A microscope head hangs on one shaft, about which it tilts by hand. Please design that shaft; 450 a year.

Datum is the head's middle plane, x along the tilt axis. The head's bracket has a flat face 3 mm from the axis, with M5 threads at x -32 and 32. A bush of 20 mm bore supports the shaft from x 67.5 to 77.5, and one of 12 mm from 102 to 108. Between them, from 79 to 101.8, sits a bronze worm wheel, bore 12, with a 4 mm keyway, which with the head level is on the bracket's side of the axis, to the right as seen from the wheel's end of the shaft. Its M4 set screw at x 97.5, a quarter turn from the key and then underneath, must keep the shaft from sliding out, and so must a 22 mm washer with an M4 screw on the shaft's end, each by itself.

The head weighs 200 N, centred at x -20 and 100 mm off the axis. The gear is greased and enclosed.

All the weight hangs outside both bushes, so the shaft bends as well as twists. The outer bush takes 200 x 92.5 / 32.5 = 570 N. The weakest section is the start of the keyseat in the 12 mm end: 13.7 N m of bending gives about 103 MPa, 20 N m of torque about 66 MPa, together some 155 MPa. C45 carries that with a margin of about two.

I turn it with a 20 mm body from x -42 to 79 and a 12 mm end to 108.15, just past the outer bush, so the end washer doesn't clamp it. The shoulder at 79 locates the wheel.

A flat 3 mm off the axis meets the bracket. Two M5 screws pass through from behind, their heads seated 3 mm deep, with 10 mm of steel under them. The keyseat is 4 x 18 mm. A 4.2 mm hole at x 97.5 lets the wheel's set screw stand in the shaft, so it locks by shape.

The model, in build123d:

```python
"""Trunnion. z runs along the tilt axis from the head's middle plane, and is the brief's x; y points to the bracket, and x down."""

import math
from typing import NamedTuple
from build123d import *

ADD = Mode.ADD
CUT = Mode.SUBTRACT
PZ = Rot(0, 0, 0)
PX = Rot(0, 90, 0)
NY = Rot(90, 0, 0)
PITCH = {3: 0.5, 4: 0.7, 5: 0.8, 6: 1, 8: 1.25, 10: 1.5, 12: 1.75, 16: 2}
CLEAR = {3: 3.4, 4: 4.5, 5: 5.5, 6: 6.6, 8: 9, 10: 11}
CAP_HEAD = {3: 5.5, 4: 7, 5: 8.5, 6: 10, 8: 13, 10: 16}
PAINT = 0.06
CAP = "ISO4762"
SUNK = "ISO10642"
GRUB = "ISO4026"


class Screws(NamedTuple):
    """Like screws. Each place is under the head, z outward; grip is what they clamp, sink the depth of their counterbore."""
    kind: str
    d: int
    length: int
    grip: float
    places: list
    sink: float = 0

    def at(self, *frames):
        return self._replace(places=[frame * place for frame in frames for place in self.places])

    def on_paint(self):
        return self._replace(grip=self.grip + PAINT, places=[place * Pos(0, 0, PAINT) for place in self.places])


def grid(xs, ys, zs, way=PZ):
    return [Pos(x, y, z) * way for x in xs for y in ys for z in zs]


CRANK_RIGHT = 102
GEAR_LID_T = 6
TILT_Y = -88
TILT_Z = 23
WORM_X = 86
WHEEL_WIDTH = 14
TILT_AXIS, TRUNNION_D, TRUNNION_END = Pos(0, TILT_Y, TILT_Z) * PX, 20, 12
TRUNNION_TIP = CRANK_RIGHT + GEAR_LID_T + 0.15
END_WASHER_T = 3
END_WASHER_SCREW = Screws(SUNK, 4, 10, END_WASHER_T, [Pos(0, 0, TRUNNION_TIP + END_WASHER_T)])
WHEEL_SCREW_AT, WHEEL_SCREW_FLOOR = Pos(0, 0, 97.5) * PX, 4
TRUNNION_SCREWS = Screws(CAP, 5, 20, 10, grid((-32, 32), [TILT_Y - 7], [TILT_Z], NY), 4)


def corners(points, inset=0.0, closed=True):
    """Lines and tangent arcs through an outline's corners, moved inward by inset."""
    spots, stops = [Vector(p[0], p[1]) for p in points], []
    for k, here in enumerate(spots):
        if not closed and k in (0, len(spots) - 1):
            stops.append((here,))
            continue
        a, b = (here - spots[k - 1]).normalized(), (spots[(k + 1) % len(spots)] - here).normalized()
        turn = math.atan2(a.cross(b).Z, a.dot(b))
        inward = Vector(-a.Y - b.Y, a.X + b.X).normalized()
        here += inward * (inset / math.cos(turn / 2))
        if len(points[k]) == 2:
            stops.append((here,))
            continue
        radius = max(points[k][2] - math.copysign(1, turn) * inset, 0.5)
        reach, sag = radius * math.tan(abs(turn) / 2), math.copysign(radius / math.cos(turn / 2) - radius, turn)
        stops.append((here - a * reach, here + inward * sag, here + b * reach))
    edges = []
    for k, stop in enumerate(stops):
        if len(stop) == 3:
            edges.append(Edge.make_three_point_arc(*stop))
        if (closed or k < len(stops) - 1) and (stops[(k + 1) % len(stops)][0] - stop[-1]).length > 1e-6:
            edges.append(Edge.make_line(stop[-1], stops[(k + 1) % len(stops)][0]))
    return Wire(edges)


def plane(axis, at):
    return {"x": Plane.YZ.offset(at), "y": Plane.XZ.offset(-at), "z": Plane.XY.offset(at)}[axis]


def sketch(axis, at, points, inset=0.0):
    with BuildSketch(plane(axis, at)) as drawn:
        add(Face(corners(points, inset)))
    return drawn.sketch


def oblong(u0, u1, v0, v1, radius=0):
    return [(u, v, radius) if radius else (u, v) for u, v in ((u0, v0), (u1, v0), (u1, v1), (u0, v1))]


def prism(axis, points, start, end, mode=ADD, inset=0.0):
    extrude(sketch(axis, start, points, inset), end - start, dir=tuple(float(axis == a) for a in "xyz"), mode=mode)


def block(x0, x1, y0, y1, z0, z1, radius=0, mode=ADD):
    prism("z", oblong(x0, x1, y0, y1, radius), z0, z1, mode)


def boss(d, start, end, *places, mode=ADD):
    with Locations(*[place * Pos(0, 0, (start + end) / 2) for place in places or [PZ]]):
        Cylinder(d / 2, end - start, mode=mode)


def bore(d, start, end, *places):
    boss(d, start, end, *places, mode=CUT)


def spin(points, mode=ADD, inset=0.0):
    revolve(sketch("y", 0, points, inset), Axis.Z, mode=mode)


def stepped(start, *steps, edge=0.5, mode=ADD):
    """A turned shaft from start; each step is a diameter and where it ends. Outside corners are chamfered by edge."""
    points, z = [(0, start)], start
    for k, (d, end) in enumerate(steps):
        before, after = steps[k - 1][0] if k else 0, steps[k + 1][0] if k + 1 < len(steps) else 0
        points += [(d / 2 - edge, z), (d / 2, z + edge)] if edge and d - before > 2 * edge else [(d / 2, z)]
        points += [(d / 2, end - edge), (d / 2 - edge, end)] if edge and d - after > 2 * edge else [(d / 2, end)]
        z = end
    spin(points + [(0, z)], mode)


def clearance(*sets):
    for screws in sets:
        bore(CLEAR[screws.d], -screws.grip - 0.5, 0.5, *screws.places)
        if screws.sink:
            bore(CAP_HEAD[screws.d] + 1, 0, screws.sink, *screws.places)
        if screws.kind == SUNK:
            with Locations(*screws.places):
                Cone(0, 1.12 * screws.d, 1.12 * screws.d, align=(Align.CENTER, Align.CENTER, Align.MAX), mode=CUT)


def tapped(*sets, deeper=0):
    for screws in sets:
        if screws.kind == GRUB:
            bore(screws.d, -screws.length - 1 - deeper, 2, *screws.places)
        else:
            bore(screws.d, -screws.length - 4 * PITCH[screws.d] - deeper, 0.5 - screws.grip, *screws.places)


with BuildPart() as shaft:
    stepped(-42, (TRUNNION_D - 0.04, WORM_X - WHEEL_WIDTH / 2), (TRUNNION_END - 0.03, TRUNNION_TIP))
    block(-20, 20, 3, 20, -50, 48, mode=CUT)
    prism("y", oblong(-2, 2, 81, 99, 1.99), 3.5, 10, CUT)  # keyseat to DIN 6885
    clearance(TRUNNION_SCREWS.at(TILT_AXIS.inverse()))
    bore(4.2, WHEEL_SCREW_FLOOR, TRUNNION_END, WHEEL_SCREW_AT)
    tapped(END_WASHER_SCREW)

result = shaft.part
```
